Each leg of a walking toy hangs on a crank at one end of a common shaft. The pins must be exactly opposed. Distances run outward from the gearbox's middle, in mm.

- Shaft: steel, 4 across with one flat 1.5 from its axis, up to 18.5; then a knurled end 2.9 across from 19.5 to 23.5. The flat runs the whole length of the 4 mm part.
- Gearbox wall: bore from 19.5 to 25.5, narrowing outward from 16.15 to 16.04. Inside the wall 18 across is free.
- Leg: an eye of 5.15, from 28.2 to 32.2, which must travel a circle of 4.5 radius. It must not slide off.
- Inside the box, one crank seats a spring (8 outside, 6.6 inside, 7 N) at 13; the other backs a clutch part at 11.
- Loads: 73 N across the pin, 113 N outward pull.

Greased; 200,000 a year, preferably one part for both ends.

Acetal runs well in a greased plastic bore and holds its size, so this can be a single moulding, with pin, bearing and hub in one.

The flat in the bore lies parallel to the throw. Turned end for end, a second identical part finds the same flat with its pin on the other side, so the pair can only go on opposed. The bore tapers and grips the shaft over its last 3 mm; beyond that, a 2.87 mm hole lets the knurl bite.

The bearing is a 16 mm drum, hollowed to a wall of about 1.6 mm. Its 17.6 mm flange stays behind the gearbox wall and takes the outward pull: 113 N on about 38 mm² is 3 MPa.

The pin is 6.5 mm thick at its root and 5 mm in the eye. The 73 N acts 4.6 mm from the root, which gives 13 MPa. It is cored for a washer-head screw that keeps the leg on. At the inner end a 6.3 mm spigot centres the spring or backs the clutch.

The part in build123d (millimetres):

```python
"""Crank. Its drum runs in the gearbox's side, and its flange behind that wall takes a pull on the leg. The spigot seats the clutch spring."""

import math
from build123d import *

WALL = 1.5
PILOT = 2.05
PEG_D = 5.0
SNUG = 0.05
THROW = 4.5
CARRIER_X = 28.2
CARRIER_T = 4
CRANK_PLAY = 0.15
SHAFT_D = 4
SHAFT_FLAT = 1.5
SHAFT_L = 47
KNURL = (2.9, 4)
CASE_X = 21
CASE_WALL = 1.5
CRANK_D = 16
CRANK_FLANGE = 17.6
CRANK_HUB = 8.4
CRANK_HUB_X = 13
CRANK_SPIGOT = (6.3, 11)
CRANK_STUD = 6.5
TRUNNION_X = 25.5


def spot(axes, *values):
    """The point with these values on the axes named."""
    named = dict(zip(axes, values))
    return Vector(named["x"], named["y"], named["z"])


def across(axis):
    return "xyz".replace(axis, "") + axis


def contour(points, place, grow=0):
    """A closed wire through corners (u, v, radius), grown outward; place puts (u, v) in space."""
    flat = [Vector(p[0], p[1]) for p in points]
    turn = math.copysign(1, sum(a.cross(b).Z for a, b in zip(flat, flat[1:] + flat[:1])))
    runs = []
    for a, b, c, p in zip(flat[-1:] + flat, flat, flat[1:] + flat[:1], points):
        into, out = (b - a).normalized(), (c - b).normalized()
        mitre = Vector(into.Y + out.Y, -into.X - out.X) * (turn / (1 + into.dot(out)))
        corner, bend = b + mitre * grow, math.atan2(into.cross(out).Z, into.dot(out))
        if len(p) > 2 and p[2]:
            r = max(p[2] + grow * math.copysign(1, bend * turn), 0.15)
            leg = r * abs(math.tan(bend / 2))
            runs.append([corner - into * leg, corner + (out - into).normalized() * r * (1 / math.cos(bend / 2) - 1), corner + out * leg])
        else:
            runs.append([corner])
    runs, edges = [[place(v.X, v.Y) for v in run] for run in runs], []
    for run, after in zip(runs, runs[1:] + runs[:1]):
        edges += [Edge.make_three_point_arc(*run)] if len(run) > 1 else []
        edges += [Edge.make_line(run[-1], after[0])] if (run[-1] - after[0]).length > 1e-5 else []
    return Wire(edges)


def turned(profile, axis, at=(0, 0)):
    """A solid of revolution from (radius, place on the axis, corner radius)."""
    rim = Face(contour(profile, lambda r, w: spot(across(axis), at[0] + r * math.cos(0.7), at[1] + r * math.sin(0.7), w)))
    return Solid.revolve(rim, 360, Axis(spot(across(axis), *at, 0), spot(across(axis), 0, 0, 1)))


def peg(axis, at, d, start, end, draft=0.6, edge=0, lead=0):
    """A round peg or hole, d across at start, that narrows toward end; there its edge is rounded or has a lead-in."""
    r = d / 2 - abs(end - start) * math.tan(math.radians(draft))
    tip = [(r, end - math.copysign(lead, end - start)), (r - lead, end)] if lead else [(r, end, edge)]
    return turned([(0, start), (d / 2, start), *tip, (0, end)], axis, at)


def keyed(start, end, grow=0, draft=0):
    """The crankshaft's section. Its flat lies parallel to the throw, so two like cranks go on in one way only, opposed."""
    with BuildPart() as bar:
        with BuildSketch(Plane.YZ.offset(start)):
            Circle(SHAFT_D / 2 + grow)
            with Locations((0, SHAFT_FLAT + grow)):
                Rectangle(2 * SHAFT_D, SHAFT_D, align=(Align.CENTER, Align.MIN), mode=Mode.SUBTRACT)
        extrude(amount=end - start, taper=draft)
    return bar.part


r, hub, (spigot, tip), pin = CRANK_D / 2, CRANK_HUB / 2, CRANK_SPIGOT, (-THROW, 0)
flange, face, shoulder, end = CASE_X - CASE_WALL - 0.1, TRUNNION_X + 0.1, SHAFT_L / 2 - KNURL[1], CARRIER_X + CARRIER_T + CRANK_PLAY
with BuildPart() as crank:
    add(turned([(0, tip), (spigot / 2 - 0.3, tip), (spigot / 2, tip + 0.3), (spigot / 2, CRANK_HUB_X), (hub - 0.12, CRANK_HUB_X), (hub, face - 2), (r - 1.7, face - 2), (r - 1.6, flange - WALL), (CRANK_FLANGE / 2, flange - WALL), (CRANK_FLANGE / 2, flange),
                (r, flange), (r - 0.06, face - 0.4), (r - 0.3, face), (0, face)], "x"))
    add(peg("x", pin, CRANK_STUD, face - 0.5, CARRIER_X - SNUG))
    add(peg("x", pin, PEG_D, CARRIER_X - SNUG, end, 0.4, lead=0.3))
    add(peg("x", (0, 0), SHAFT_D + 0.5, tip, tip + 0.8, 25), mode=Mode.SUBTRACT)  # lead-in for the shaft
    add(keyed(tip - 1, shoulder, 0.05, 0.55), mode=Mode.SUBTRACT)  # it takes the shaft freely, and grips it over the last 3
    add(peg("x", (0, 0), KNURL[0] - 0.03, shoulder, SHAFT_L / 2), mode=Mode.SUBTRACT)  # the knurl bites here, and the shaft stops on the floor
    add(peg("x", pin, PILOT, end, face - 0.3), mode=Mode.SUBTRACT)

result = crank.part
```
